- In a wrist-driven gripper, this part takes the pull of one rod and shares it among three fingers.
- Datum: a point on its sliding axis, level with the finger pins; x runs toward the rod.
- Finger links: three 5 mm tongues with eyes of 9 mm radius, on 8 mm pins 17 mm from the axis, 120° apart and tangential. The pins are M8 bolts, 21.6 mm under the head with the last 10 mm threaded.
- Guide: a hub 14 mm thick with a 13.5 mm bore, which has a 0.5 mm lead-in at each mouth. Travel is 23.4 mm, and this part's head stops against the hub's front at the closed end.
- Rod: a fork with a 5.6 mm gap, 13 mm high, on an 8 mm pin at x = 55, parallel to the top finger's pin. Its cheeks reach 8 mm ahead of the pin, and its slot ends 9.3 mm behind it.
- Pull: 47 N in a hard squeeze, 113 N at most.
- Yearly need: 20.

One long pull in and three short ones out make this a shaft with a star-shaped head. The shaft is 13.1 mm, for 0.4 mm of play in the bore. Each arm of the star is a fork 17 mm wide with a 5.6 mm gap, so every link pin is held on both sides.

The tail thins to a 5 mm tongue that ends 8.4 mm behind its pin, inside the rod's slot. Its shoulder stands 8.6 mm ahead of the pin, just clear of the rod's cheeks. The section beside this hole is the weakest, about 21 mm², and 113 N puts 5 MPa on it.

That pull decides how it is printed: in PLA, lying down, so the strands run along the shaft and round the eye. A flat 5 mm from the axis gives the supports a place to stand, clear of the sliding surface. The pin holes are drilled and the lugs' threads chased.

CAD program (build123d, mm):

```python
"""Slider. The origin is on the axis, level with the lugs' holes."""

import functools
import math
from build123d import *

SLIDER = 55  # from the tail's hole to the lugs' holes
LUG_RADIUS = 17
FINGERS = (0, 120, 240)  # top, near, far
THREAD, PITCH = 8, 1.25  # M8, ISO form: printed with its piece and then chased clean
CORE = 6.9
NUT_FORM = (7.34, 30)  # pitch diameter and flank angle of every inside thread: M8-6H
BOLT_FORM = (7.48, 33)  # likewise of a bolt as printed, with flanks that don't droop; chasing takes it to M8-6g
PIVOT_HOLE = 8.4  # in every tongue, drilled to size after printing
PILOT_HOLE = 8.2  # steadies a bolt in its fork, ahead of the thread
TONGUE, FORK = 5, 17
FORK_GAP = 5.6  # free joints: the bolt's head only just seats
LEAD_IN = 0.5
BOLT_LENGTH, THREAD_LENGTH = 21.6, 10  # the plain shank reaches through the tongue into the second cheek
PILOT_END = BOLT_LENGTH - THREAD_LENGTH + 1  # under the head: a tapped hole's thread starts clear of the bolt's run-out
LUG_TURN = 100
EAR_BOSS = 0.5  # only lengthens the cutter for a bolt's bore: the lugs have no boss
SHAFT_D = 13.1
LUG_R, LUG_FLOOR, LUG_BLEND, LUG_EDGE = 9.5, 5.5, 6, 2.2
SHAFT_FLAT = 5  # from the axis, on the far side: the print's supports stand under it, clear of what slides
SHAFT_BLEND = 1  # into the head; the lead-in of the hub's bore takes it
ROD_H = 13
TAIL_SHOULDER = 8.6
TAIL_END = 8.5
UPWARD = (Align.CENTER, Align.CENTER, Align.MIN)
AROUND = [Rot(finger, 0, 0) for finger in FINGERS]


def tan(degrees):
    return math.tan(math.radians(degrees))


def rounded(corners):
    """A face through corners (u, v, radius)."""
    with BuildSketch() as outline:
        with BuildLine():
            Polyline(*[corner[:2] for corner in corners], close=True)
        make_face()
        for u, v, radius in corners:
            if radius:
                fillet(outline.vertices().sort_by_distance((u, v, 0))[0], radius)
    return outline.face()


def both_sides(half):
    """Corners (x, half width, radius) and their mirror image about the x axis."""
    return half + [(x, -y, r) for x, y, r in reversed(half)]


def star(reach, blend):
    """Section of three arms as wide as a fork, with hollow flanks between them."""
    with BuildSketch() as arms:
        with PolarLocations(reach / 2, len(FINGERS), start_angle=90):
            Rectangle(reach, FORK)
        fillet(arms.vertices().sort_by_distance((0, 0, 0))[:3], blend)
    return arms.sketch


def rim(faces):
    """The edges round a patch of faces."""
    return [e for f in faces for e in f.edges() if sum(e.is_same(o) for g in faces for o in g.edges()) == 1]


def flanks(part):
    """The faces of a star that run along its axis: the arms' cheeks and the hollows between them."""
    flat = [f for turn in AROUND for f in part.faces().filter_by(turn * Plane.XZ)]
    return flat + [f for f in part.faces().filter_by(GeomType.CYLINDER) if f.axis_of_rotation.is_parallel(Axis.X)]


def pivot_bore(x, z, width, d=PIVOT_HOLE):
    """A hole along y through a wall of that width, with a lead-in at each mouth."""
    r, half = d / 2, width / 2
    with BuildPart() as bore:
        with BuildSketch():
            add(rounded(both_sides([(0, half + 1, 0), (r + LEAD_IN + 1, half + 1, 0), (r, half - LEAD_IN, 0)])))
        revolve(axis=Axis.Y)
    return Pos(x, 0, z) * bore.part


def fork_mouth(x, z, eye, gap, facing=180):
    """The lead-in round the nose of a fork whose cheeks have the radius eye."""
    with BuildPart() as mouth:
        with BuildSketch():
            add(rounded(both_sides([(eye - LEAD_IN - 0.2, gap / 2 - 0.2, 0), (eye + LEAD_IN, gap / 2 + 2 * LEAD_IN, 0)])))
        revolve(axis=Axis.Y, revolution_arc=160)
    return Pos(x, 0, z) * Rot(0, -facing - 80, 0) * mouth.part


@functools.cache
def thread_groove(inside):
    """One turn of the groove of a nut (inside) or a bolt. It starts on +x at z = 0."""
    pitch_d, flank = NUT_FORM if inside else BOLT_FORM
    root, mouth = (THREAD / 2 + 0.04, CORE / 2 - 0.04) if inside else (CORE / 2, THREAD / 2 + 0.04)
    with BuildPart() as groove:
        with BuildSketch(Plane.XZ):
            add(rounded(both_sides([(r, PITCH / 4 + way * abs(r - pitch_d / 2) * tan(flank), 0) for r, way in ((root, -1), (mouth, 1))])))
        sweep(path=Edge.make_helix(PITCH, PITCH, THREAD / 2), is_frenet=True)
    return groove.part


def thread_turns(low, high, phase=0):
    """The places of a groove's turns that start between two heights, a whole number of pitches from phase."""
    return [Pos(0, 0, phase + k * PITCH) for k in range(math.ceil((low - phase) / PITCH), math.floor((high - phase) / PITCH) + 1)]


def seat(frame, pin, y, slot=0):
    """The place of a bolt whose head bears on the face at y of a pivot; slot is the angle at which it came to stand."""
    return frame * Pos(pin[0], y, pin[1]) * Rot(-90 if y > 0 else 90, 0, 0) * Rot(0, 0, slot)


@functools.cache
def bolt_socket(mouth, floor):
    """The room for a bolt between two depths under its head: lead-in, pilot, thread and a pointed floor"""
    r, core, step = PILOT_HOLE / 2, CORE / 2, -PILOT_END
    with BuildPart() as socket:
        with BuildSketch(Plane.XZ):
            add(rounded([(0, 1 - mouth, 0), (r + LEAD_IN + 1, 1 - mouth, 0), (r, -mouth - LEAD_IN, 0), (r, step, 0),
                         (core, step + core - r, 0), (core, -floor, 0), (0, -floor - 0.3 * CORE, 0)]))
        revolve(axis=Axis.Z)
        for turn in thread_turns(3 - floor, step):
            add(turn * thread_groove(True))
    return socket.part


def fork_bore(place):
    """The way of a bolt through a fork: plain in the first cheek, threaded right through the second"""
    return place * bolt_socket(0, FORK + EAR_BOSS + 4 * PITCH)


LUG_SEATS = [seat(turn, (0, LUG_RADIUS), FORK / 2, LUG_TURN) for turn in AROUND]

with BuildPart() as lug:
    with BuildSketch(Plane.XZ):
        Rectangle(2 * LUG_R, LUG_RADIUS, align=(Align.CENTER, Align.MIN))
        with Locations((0, LUG_RADIUS)):
            Circle(LUG_R)
    extrude(amount=FORK / 2 + 2, both=True)

with BuildPart() as head:
    with Locations(*AROUND):
        add(lug.part)
    with BuildSketch(Plane.YZ):
        add(star(2 * LUG_RADIUS, LUG_BLEND))
    extrude(amount=2 * LUG_R, both=True, mode=Mode.INTERSECT)
    fillet(rim(flanks(head)), LUG_EDGE)
    with Locations(*AROUND):
        with Locations((0, 0, LUG_FLOOR)):
            Box(4 * LUG_R, FORK_GAP, 4 * LUG_R, align=UPWARD, mode=Mode.SUBTRACT)
        add(fork_mouth(0, LUG_RADIUS, LUG_R, FORK_GAP, facing=90), mode=Mode.SUBTRACT)

with BuildPart() as slider:
    with BuildSketch(Plane.YZ.offset(LUG_R - 1)):
        Circle(SHAFT_D / 2)
    extrude(amount=SLIDER + TAIL_END - LUG_R + 1)
    # The tail is a round-ended tongue for the pushrod's fork
    with BuildSketch(Plane.XZ):
        with Locations((SLIDER + TAIL_END - ROD_H / 2, 0)):
            Rectangle(ROD_H, 2 * ROD_H, align=(Align.MIN, Align.CENTER))
            Circle(ROD_H / 2 - 0.1, mode=Mode.SUBTRACT)
    extrude(amount=SHAFT_D, both=True, mode=Mode.SUBTRACT)
    with Locations(*[(SLIDER - TAIL_SHOULDER, side * (TONGUE + SHAFT_D) / 2, 0) for side in (1, -1)]):
        Box(2 * ROD_H, SHAFT_D, 2 * SHAFT_D, align=(Align.MIN, Align.CENTER, Align.CENTER), mode=Mode.SUBTRACT)
    with Locations((LUG_R + 2, SHAFT_FLAT, 0)):
        Box(SLIDER, SHAFT_D, SHAFT_D, align=(Align.MIN, Align.MIN, Align.CENTER), mode=Mode.SUBTRACT)
    add(pivot_bore(SLIDER, 0, TONGUE), mode=Mode.SUBTRACT)
    add(head.part)
    with BuildSketch():
        root = SHAFT_D / 2 + SHAFT_BLEND
        add(rounded([(LUG_R - 1, 0, 0), (LUG_R - 1, root + 0.1, 0), (LUG_R, root + 0.1, 0), (LUG_R, SHAFT_D / 2, SHAFT_BLEND), (LUG_R + 2, SHAFT_D / 2, 0), (LUG_R + 2, 0, 0)]))
    revolve(axis=Axis.X)
    for place in LUG_SEATS:
        add(fork_bore(place), mode=Mode.SUBTRACT)

result = slider.part
```
